Design the driven gear on the rear axle of a toy car. It must turn at a third of the pinion's speed.

The pinion has 7 teeth, module 0.4, 20 degrees, profile shift +0.45 and a 3.85 mm tip circle. Centres are 5.76 mm, and may be 0.12 less or 0.09 more. Measured from the car's centre plane, its teeth run from 4.5 to 7.8 mm. The axle is 1.5 mm steel, knurled under the gear, and floats 0.2 mm each way.

The chassis leaves a slot from 5.4 to 8.4 mm that is 9.8 mm long, and a second, 5.2 mm long, from 4.2 to 6.4 mm. The floor is 6.5 mm below the axle. Torque peaks at 0.09 mN m, and every bit of friction counts. It runs dry, with salt about. 100,000 a year.

A third of the speed from 7 teeth means 21. At module 0.4 the tip circle is 9.2 mm, which clears the floor by 1.9 mm and fits the slot.

The tooth load is only 0.09 / 4.2 mm = 0.02 N, so strength decides nothing. The teeth are 2 mm wide, from 5.9 to 7.9 mm, which keeps at least 1.7 mm in mesh as the axle floats. I thin them by 0.11 mm and leave 0.16 mm at the roots, so that the gears don't bind when the centres close up.

Two millimetres is a short grip on the rod. A 4.6 mm hub, 1.2 mm long, fits the second slot and brings the 1.46 mm bore to 3.2 mm.

Acetal runs dry with little friction. It is injection moulded with the teeth in one mould half and the gate on the hub's end, away from the mesh.

CAD program (CadQuery, mm):

```python
"""Axle gear. Z = 0 is the teeth's outer face, 7.9 mm from the car's centre plane; Z runs in toward that plane, and the hub."""

from math import acos, cos, pi, radians, sin, tan
import cadquery as cq

GRIP = 0.04  # interference of wheels and gear on the axle, before it is knurled
AXLE_D = 1.5
MODULE = 0.4
PRESSURE_ANGLE = 20
ROOT_CLEARANCE = 0.16
GEAR_THIN = 0.11
WORKING_ANGLE = 24.07  # the pressure angle at which the shifted pinion runs
PINION_TEETH = 7
PINION_D = 3.85
GEAR_TEETH = 21
GEAR_W = 2
GEAR_HUB_D, GEAR_HUB_L = 4.6, 1.2
CENTRES = MODULE * (PINION_TEETH + GEAR_TEETH) / 2 * cos(radians(PRESSURE_ANGLE)) / cos(radians(WORKING_ANGLE))
GEAR_D = MODULE * (GEAR_TEETH + 2)


def spur_gear(teeth, shift, thin, tip_d, mate_d, width, bore, hub=None):
    """An involute wheel with its first tooth on +x."""
    alpha, pitch = radians(PRESSURE_ANGLE), MODULE * teeth / 2
    base, root, tip = pitch * cos(alpha), CENTRES - mate_d / 2 - ROOT_CLEARANCE, tip_d / 2
    thick = MODULE * (pi / 2 + 2 * shift * tan(alpha)) - thin
    involute = lambda a: tan(a) - a
    half = lambda r: thick / 2 / pitch + involute(alpha) - involute(acos(min(base / r, 1)))
    polar = lambda r, a: (r * cos(a), r * sin(a))
    radii = [base + (tip - base) * (k / 4) ** 1.5 for k in range(5)]

    profile = cq.Workplane("XY").moveTo(*polar(root, -half(base)))
    for k in range(teeth):
        mid, step = 2 * pi * k / teeth, 2 * pi / teeth
        profile = (
            profile.lineTo(*polar(base, mid - half(base)))
            .spline([polar(r, mid - half(r)) for r in radii[1:]], includeCurrent=True)
            .threePointArc(polar(tip, mid), polar(tip, mid + half(tip)))
            .spline([polar(r, mid + half(r)) for r in radii[-2::-1]], includeCurrent=True)
            .lineTo(*polar(root, mid + half(base)))
            .threePointArc(polar(root, mid + step / 2), polar(root, mid + step - half(base)))
        )
    part = profile.close().extrude(width)
    if hub:
        part = part.union(cq.Workplane("XY").circle(hub[0] / 2).extrude(width + hub[1]))
    return (
        part.faces("<Z")
        .workplane(origin=(0, 0, 0))
        .hole(bore)
        .edges(cq.selectors.RadiusNthSelector(0))
        .chamfer(bore / 8)
    )


result = spur_gear(GEAR_TEETH, 0, GEAR_THIN, GEAR_D, PINION_D, GEAR_W, AXLE_D - GRIP, (GEAR_HUB_D, GEAR_HUB_L))
```
